- One half of a hinge between a cleaning robot's body and its brush head. The same part must serve on both sides, facing its twin.
- Mounting faces are 62 mm apart, with the pin's axis midway, 31 mm from each.
- Pin: 12 mm, hexagonal head 20 mm across flats and 4 mm thick, which lies on the lug's outer flank. The pin must not turn.
- Mounting holes 6.6 mm, 21 mm to each side of the hinge's middle plane and 10 mm above and below the axis; screws come through the wall.
- Swing: 10 degrees each way, then a firm stop.
- Load: 600 N across the pin, when the head runs into an obstacle.
- Rain, grit, cleaning water.
- Two hinges a machine, 1,200 lugs a year.

With 600 N the net section beside the pin, 24 × 12 mm, sees 2 MPa, and about 7 MPa more because the load crosses over 6.25 mm beside its middle, so function sets the shape. I extrude a T in 6061 and saw it into 36 mm slices; 1,200 of them use 43 m of section a year. The 10 mm base takes four M6 threads.

The ear is 12 mm thick and starts 0.25 mm from the middle plane, so two identical lugs lie side by side with 0.5 mm between them. It ends square, 18.15 mm beyond the pin's axis: at 10 degrees its corner reaches 21 mm and meets the other lug's base. No separate stop is needed.

A step in the section, 2.5 mm high, runs 0.4 mm from the pin's hexagon and keeps it from turning. Only the eye needs accuracy, and it is reamed in a jig. The lugs are powder coated with the eye and the threads plugged: a coat of 0.06 mm would narrow the eye by 0.12 mm and keep the pin out.

The part in CadQuery (millimetres):

```python
"""Pivot lug. Slice of a T section; the corners of its square ear end the head's swing, and a step keeps the pin's hexagon from turning"""

import math
import cadquery as cq

SIDES = (1, -1)  # to each side of the middle plane; also above and below the axis
PIVOT_SWING = 10
PIN_D = 12
LUG_RISE, LUG_BASE, LUG_W, LUG_H, LUG_EAR, LUG_PLAY = 31, 10, 56, 36, 12, 0.25
LUG_TIP = (LUG_RISE - LUG_BASE - LUG_H / 2 * math.sin(math.radians(PIVOT_SWING))) / math.cos(math.radians(PIVOT_SWING))
LUG_HOLES = [(a * 21, b * 10) for a in SIDES for b in SIDES]
PIN_HEAD = (20, 4)
LUG_STEP = (LUG_RISE - PIN_HEAD[0] / 2 - 0.4, LUG_PLAY + LUG_EAR + 2.5)

lug = (
    cq.Workplane("XY")
    .polyline([
        (0, -LUG_W / 2),
        (LUG_BASE, -LUG_W / 2),
        (LUG_BASE, LUG_PLAY),
        (LUG_RISE + LUG_TIP, LUG_PLAY),
        (LUG_RISE + LUG_TIP, LUG_PLAY + LUG_EAR),
        (LUG_STEP[0], LUG_PLAY + LUG_EAR),
        LUG_STEP,
        (LUG_BASE, LUG_STEP[1]),
        (LUG_BASE, LUG_W / 2),
        (0, LUG_W / 2),
    ])
    .close()
    .extrude(LUG_H / 2, both=True)
)
pin_hole = cq.Workplane("XZ").center(LUG_RISE, 0).circle(PIN_D / 2).extrude(LUG_W, both=True)
base_holes = cq.Workplane("YZ").pushPoints(LUG_HOLES).circle(6 / 2).extrude(LUG_BASE)

result = lug.cut(pin_hole).cut(base_holes)
```
